- One half of a warehouse robot's deck. Pallets and cases stand on it; 4 kN at worst, over 1,200 mm of length.
- Datum: the robot's centre, x to the side, y forward, z from the post tops.
- Posts with M6 threads at (245, -457), (380, 0) and (245, 457).
- Posts with M12 threads at (380, -457) and (380, 457), which must stay usable from above for bolted-on modules.
- A 5 mm channel floor, its top at z 0, reaches out to x 209 and must be held down by this part. Locating tabs stand in it at x 186 to 192, 1 mm below its top.
- A wear panel on the channel reaches x 155 and stays open.
- Covers below end at x 450 and y 690, with the corner cut by 92 mm in x and 160 mm in y.
- Nothing may stand above the load surface.
- 600 a year.

Pallets slide and drop on this surface, and it has to span 457 mm between rows of posts. I take 5 mm S355 plate, laser cut. An even 4 kN gives 3.33 x 457² / 8 = 86,900 Nmm. At the middle row's hole, where 262 mm of width remain, that is 80 MPa. Single feet of a pallet will load it harder, and S355 leaves room for them.

The plate runs from x 175 to 450 and over the full 1,380 mm, with the covers' cut corners. Its inner edge laps the channel by 34 mm, so it covers the tabs and clamps the channel without screws of its own. It stays 20 mm clear of the wear panel.

Three countersunk M6 holes keep the heads below the load. Two plain 13.5 mm holes leave the M12 threads open. Corners are rounded, and the rims have a 0.5 mm chamfer, which spares hands and helps the powder hold on the edge.

The model, in CadQuery:

```python
"""Load plate. One on each side. Its inner edge laps the deck channel and holds it down."""

from math import radians, tan
import cadquery as cq

LENGTH = 1380
WIDTH = 900
END_Y, SIDE_X = LENGTH / 2, WIDTH / 2
CUT_Y, CUT_ANGLE = 160, 30  # corner cut, along the side
CUT_X = CUT_Y * tan(radians(CUT_ANGLE))
SKIN = 1.5
SKIN_R = 2
DECK_T = 5
FREE = {3: 3.4, 4: 4.5, 5: 5.5, 6: 6.6, 8: 9, 10: 11, 12: 13.5}  # clearance holes
CHANNEL_W = 350
EDGE_BREAK = 0.5
POST_X = 380
POST_Y = 457
INNER_POST_X = 245
PLATE_SCREWS = [(INNER_POST_X, -POST_Y), (POST_X, 0), (INNER_POST_X, POST_Y)]
PLATE_HOLES, MODULE_HOLE = [(POST_X, -POST_Y), (POST_X, POST_Y)], 13.5  # over two M12 threads for top modules and lifting eyes


def countersunk(part, thread, spots):
    """Holes for ISO 10642 heads."""
    top = part.faces(">Z").workplane(origin=(0, 0, 0))
    return top.pushPoints(spots).cskHole(FREE[thread], 2 * 1.12 * thread, 90)


plate = (
    cq.Workplane("XY")
    .polyline([
        (CHANNEL_W / 2, -END_Y),
        (SIDE_X - CUT_X, -END_Y),
        (SIDE_X, -END_Y + CUT_Y),
        (SIDE_X, END_Y - CUT_Y),
        (SIDE_X - CUT_X, END_Y),
        (CHANNEL_W / 2, END_Y),
    ])
    .close()
    .extrude(DECK_T)
)
plate = plate.edges("|Z").edges("not <X").fillet(SKIN + SKIN_R)
plate = plate.edges("|Z").edges("<X").fillet(SKIN_R)
plate = plate.faces("<Z or >Z").edges().chamfer(EDGE_BREAK)
plate = plate.faces(">Z").workplane(origin=(0, 0, 0)).pushPoints(PLATE_HOLES).hole(MODULE_HOLE)
plate = countersunk(plate, 6, PLATE_SCREWS)

result = plate
```
